The sole joins a toy robot's leg to its wheels. Datum: floor under the ankle, y toward the heel; millimetres.

- Leg: two 7 mm pegs point inward, 22 up, x ±19.1 to ±21.4; the leg swings 10° each way. Together they press down with 33.5 N.
- Shoe: covers the rim; inner faces about 22 from the middle, y −46.6 to 37.6. Screws 2.3 by 10, head 4.4, rise at x ±10.5, y −37 and 30, heads' undersides 3.8 up. At x −10.5 the shoe's own bosses end 5.3 up.
- Gearcase: stands 2.7 up; tabs at the x +10.5 screws, undersides 5.3 up. Its cover ends at x 18.7.
- Motor: axis y −21, 11.5 up; its rear, x −17.5, must not slide out. Two 0.9 mm leads there need holding.
- Wheel: 26 by 10, y 14, 13 up.
- Rollers: 8 by 6 on 2 by 12 mm pins, at y −37, 4 up, and y 30, 4.3 up; dropped in from above. The floor pushes them up; ribs in the shoe hold their pins down.

Hard floors; identical feet; 400,000 a year.

Everything in the foot is dropped in from above, so the sole is an ABS moulding, open upward. Only the ankle bores lie across the draw; two side cores form them.

The plate is 1.2 mm thick and clears the floor by 1.5 mm. A plate so thin would bend between ankle and screws, so a rib that reaches 9.5 mm above the floor runs along each side, from the toe's screw past the lug to the heel's.

The lugs are about 1.8 mm thick at the ankle. Each takes 17 N, or 17 / (7 × 1.8) = 1.3 MPa under the peg. The bores are 7.2 mm and stand 0.1 mm high, so that the loaded pegs lie true. A gusset braces one lug; the gear cover backs the other.

Roller pins drop into slots 2.1 mm wide, and the shoe's ribs keep them there. The wheel passes through a window of 11.4 by 18.6 mm. A block behind the motor keeps it in place. The leads lie one above the other in a slotted post; its slot is 1.5 mm wide, too loose to grip them, so a dab of hot glue holds them there. Screw heads sit in recesses, clear of the floor.

CAD program (CadQuery, mm):

```python
"""Sole."""

import math
import cadquery as cq

ANKLE_Z = 22
WALL = 1.6
RIB = 1.2
DRAFT = 0.7
FIT = 0.1
CLEAR = 2.6
WELL = 5
ROOT = WALL / 4
ANKLE_D = 7
LUG = (19.1, 21.2)
SOLE_Z, SOLE_TOP = 1.5, 2.7
SHOE = [(-48, -23.1, 23.1, 25.5, 3.1), (-14, -23.4, 23.4, 26, 3.5), (0, -23.5, 23.5, 26, 3.6), (39, -23.3, 23.3, 26, 3.7)]
TOE_END, HEEL_END = (25, 2, 2.2), (20, 2.8, 2.6)
SHOE_WALL = 1.4
ROLLER_W = 6
ROLLERS = [(-37, 4), (30, 4.3)]
FOOT_SCREW_X = 10.5
FOOT_SEAT = 3.8
CASE_TAB = (5.3, 8.8)
SOLE_RIB, RIB_TOP = [(13.2, -36), (18.4, -31.2), (20, -26), (20, 22), (18.2, 27), (13.2, 29.5)], 9.5  # from the toe's screw past the lug to the heel's
LEAD_GRIP = (-17.7, -9, 11.5)  # middle of the floor of the slot in which the motor's leads are glued
PLATE_X = (7.5, 9.3)
TYRE_D = 26
WHEEL_W = 10
PIN_D = 2
MOTOR, WHEEL = (-21, 11.5), (14, TYRE_D / 2)  # y, z; so far back that the toe rollers carry nearly a quarter of the weight
MOTOR_BODY = 25


def slope(degrees):
    return math.tan(math.radians(degrees))


def block(x0, x1, y0, y1, z0, z1, draft=DRAFT):
    """A block, true at z0 and narrowing by the draft up to z1."""
    wide, deep, high = abs(x1 - x0), abs(y1 - y0), z1 - z0
    less = 2 * high * slope(draft)
    return (
        cq.Workplane("XY", origin=((x0 + x1) / 2, (y0 + y1) / 2, z0))
        .rect(wide, deep)
        .workplane(offset=high)
        .rect(wide - less, deep - less)
        .loft(ruled=True)
    )


def pins(spots, start, end, d, draft=DRAFT):
    """Round upright pins, d across at their end and thicker toward their start."""
    long = end - start
    cone = cq.Solid.makeCone(d / 2 + long * slope(draft), d / 2, long)
    return [cq.Workplane(obj=cone.moved(cq.Location(cq.Plane((x, y, start), (1, 0.3, 0), (0, 0, 1))))) for x, y in spots]


def section(y, x0, x1, high, full):
    """Half an outline across Y, from x1 over its crest to x0, leaning in for draft and running on past the parting. full: 2 an ellipse, 6 nearly square."""
    middle, half, count = (x0 + x1) / 2, (x1 - x0) / 2, 12
    lean = min(slope(2) * abs(high), 0.3 * half)
    turns = [k * math.pi / 400 for k in range(401)]
    rise = [abs(math.sin(t)) ** (2 / full) if 0 < k < 400 else 0 for k, t in enumerate(turns)]
    fine = [cq.Vector(middle + (half - lean * r) * math.copysign(abs(math.cos(t)) ** (2 / full), math.cos(t)), y, SOLE_Z + high * r) for t, r in zip(turns, rise)]
    run = [0]
    for a, b in zip(fine, fine[1:]):
        run.append(run[-1] + (b - a).Length)
    step, points, ways, i = run[-1] / count, [], [], 0
    for k in range(count + 1):
        while i < 399 and run[i + 1] <= k * step:
            i += 1
        ways.append((fine[i + 1] - fine[i]).normalized() * step)
        points.append(fine[i] + ways[-1] * (k - run[i] / step))
    points, ways = [points[0] - ways[0], *points, points[-1] + ways[-1]], [ways[0], *ways, ways[-1]]
    crest = cq.Edge.makeSpline(points, tangents=ways, parameters=list(range(count + 3)), scale=False)
    return cq.Wire.assembleEdges([crest, cq.Edge.makeLine(points[-1], points[0])])


def rounded(row, depth, across, upward):
    """Rows that close an end over depth; across and upward say how full it is, as for a section."""
    x, y0, y1, high, full = row
    middle, rows = (y0 + y1) / 2, []
    for size in (0.1, 0.2, 0.3, 0.4, 0.5, 0.6, 0.7, 0.8, 0.87, 0.93, 0.97, 0.99, 1):
        left = (1 - size ** min(across, upward)) ** (1 / min(across, upward))
        wide, tall = ((1 - left**power) ** (1 / power) for power in (across, upward))
        rows.append((x + depth * (1 - left), middle + (y0 - middle) * wide, middle + (y1 - middle) * wide, high * tall, full))
    return rows


def even(rows, count=22):
    """Rows at even steps, on curves that pass through the given ones and never overshoot them."""
    steps = [math.hypot(b[0] - a[0], max(abs(v - u) for u, v in zip(a[1:4], b[1:4]))) for a, b in zip(rows, rows[1:])]
    rates = [[(v - u) / h for u, v in zip(a, b)] for a, b, h in zip(rows, rows[1:], steps)]
    slopes = [rates[0], *([2 * p * q / (p + q) if p * q > 0 else 0 for p, q in zip(a, b)] for a, b in zip(rates, rates[1:])), rates[-1]]
    out = []
    for i in range(count):
        s, k = i * sum(steps) / (count - 1), 0
        while k < len(steps) - 1 and s > steps[k]:
            s, k = s - steps[k], k + 1
        t, h = s / steps[k], steps[k]
        out.append([(1 + 2 * t) * (1 - t) ** 2 * a + t * (1 - t) ** 2 * h * p + t * t * (3 - 2 * t) * b + t * t * (t - 1) * h * q for a, b, p, q in zip(rows[k], rows[k + 1], slopes[k], slopes[k + 1])])
    return out


def body(rows, inset, start, end):
    """A smooth solid, lofted through rows along Y and set in from its skin by inset.
    start, end: (depth, fullness across, fullness upward) rounds that end."""
    near = [(rows[max(k - 1, 0)], rows[min(k + 1, len(rows) - 1)]) for k in range(len(rows))]
    rows = [(r[0], *(r[i] + way * inset * math.hypot(1, (b[i] - a[i]) / (b[0] - a[0])) for i, way in ((1, 1), (2, -1), (3, -1))), r[4]) for r, (a, b) in zip(rows, near)]
    for way, how in ((1, start), (-1, end)):
        first, *rest = rows[::way]
        first = (first[0] + way * inset, *first[1:])
        rows = (rounded(first, way * max(how[0] - inset, 1), *how[1:]) + rest)[::way]
    return cq.Workplane(obj=cq.Solid.makeLoft([section(*row) for row in even(rows)]))


def pear(plane, big, r, small, small_r):
    """Two circles and their tangents."""
    along = math.atan2(small[1] - big[1], small[0] - big[0])
    lean = math.acos((r - small_r) / math.dist(big, small))
    ways = [(math.cos(along + turn), math.sin(along + turn)) for turn in (lean, math.pi, -lean, 0)]
    wide = [(big[0] + r * u, big[1] + r * v) for u, v in ways[:3]]
    narrow = [(small[0] + small_r * ways[k][0], small[1] + small_r * ways[k][1]) for k in (2, 3, 0)]
    return (
        plane.moveTo(*wide[0])
        .threePointArc(wide[1], wide[2])
        .lineTo(*narrow[0])
        .threePointArc(narrow[1], narrow[2])
        .close()
    )


FOOT_SCREWS = [(way * FOOT_SCREW_X, y) for y, _ in ROLLERS for way in (1, -1)]
CHEEK = (ROLLER_W / 2 + 0.3, 7.1, 1.05)  # a roller's bearings: from, to, and their top over its axis


def footed(feature):
    """A rib or boss that stands on the sole, with its root rounded."""
    floor = cq.Workplane("XY", origin=(0, 0, SOLE_TOP)).rect(200, 200).extrude(-20)
    root = cq.selectors.BoxSelector((-90, -90, SOLE_TOP - 0.1), (90, 90, SOLE_TOP + 0.1), boundingbox=True)
    return floor.union(feature).edges(root).fillet(ROOT).cut(floor)


inner, outer, top = CHEEK
sole = body(SHOE, SHOE_WALL + 0.12, TOE_END, HEEL_END).intersect(
    cq.Workplane("XY", origin=(0, 0, SOLE_Z)).rect(200, 200).extrude(SOLE_TOP - SOLE_Z)
)

for way in (1, -1):  # lugs for the ankle
    lug = pear(cq.Workplane("YZ"), (0, ANKLE_Z), 6, (0, -20), 7).extrude(way * 23)
    sole = sole.union(footed(lug.intersect(block(way * (LUG[0] - 0.1), way * (LUG[1] - 0.1), -9, 9, 2, 30, 0.5))))
    path = [(way * x, y) for x, y in SOLE_RIB]
    for start, end, high in zip(path, path[1:], (CASE_TAB[0] - 0.2, 7.5, RIB_TOP, 7.5, CASE_TAB[0] - 0.2)):
        rib = pear(cq.Workplane("XY", origin=(0, 0, 2)), start, 0.9, end, 0.85).extrude(high - 2, taper=DRAFT)
        sole = sole.union(footed(rib))

for boss in pins(FOOT_SCREWS, 2, CASE_TAB[0], WELL + 2 * RIB):
    sole = sole.union(footed(boss))

gusset = [(-LUG[0] - 0.5, 2), (-11, 2), (-LUG[0] - 0.5, 18)]  # braces one lug; the gear cover backs the other
brace = cq.Workplane("XZ").polyline(gusset).close().extrude(-6)
sole = sole.union(footed(block(-21, -10, 2.2, 4, 2, 18).intersect(brace)))

x, y, z = LEAD_GRIP
grip = block(x - 2.2, x + 2.4, y - 0.8, y + 0.8, 2, z + 3)
sole = sole.union(grip.cut(block(x - 0.75, x + 0.75, y - 2, y + 2, z, z + 4, -DRAFT)))

for y, z in ROLLERS:
    r = (PIN_D + 0.1) / 2
    slot = (
        cq.Workplane("YZ", origin=(-6.1, 0, 0))
        .moveTo(y - r, 8)
        .lineTo(y - r, z)
        .threePointArc((y, z - r), (y + r, z))
        .lineTo(y + r, 8)
        .close()
        .extrude(2 * 6.1)
    )
    sole = (
        sole.union(block(-outer, outer, y - 2.4, y + 2.4, 2, z + top))
        .cut(cq.Workplane("XY", origin=(0, y, 0)).rect(2 * inner, 2 * 4.3).extrude(8))
        .cut(slot)
    )

back = PLATE_X[0] - MOTOR_BODY - 0.1
sole = sole.union(block(-LUG[0] - 0.6, back, MOTOR[0] - 4, MOTOR[0] + 4, 2, 6.8))  # keeps the motor in its sleeve

well = cq.Workplane("XY", origin=(0, WHEEL[0], 0)).rect(WHEEL_W + 2 * 0.7, 2 * 9.3).extrude(5).edges("|Z").fillet(1)
sole = sole.cut(well)

# The ankle's bores stand high by their play, so that the leg's pegs lie true under its weight.
sole = sole.cut(cq.Workplane("YZ", origin=(0, 0, ANKLE_Z + FIT)).circle(ANKLE_D / 2 + FIT).extrude(LUG[1] + 1, both=True))

for seat in pins(FOOT_SCREWS, 0, FOOT_SEAT, WELL, 2):
    sole = sole.cut(seat)
sole = sole.cut(cq.Workplane("XY").pushPoints(FOOT_SCREWS).circle(CLEAR / 2).extrude(9))

result = sole
```
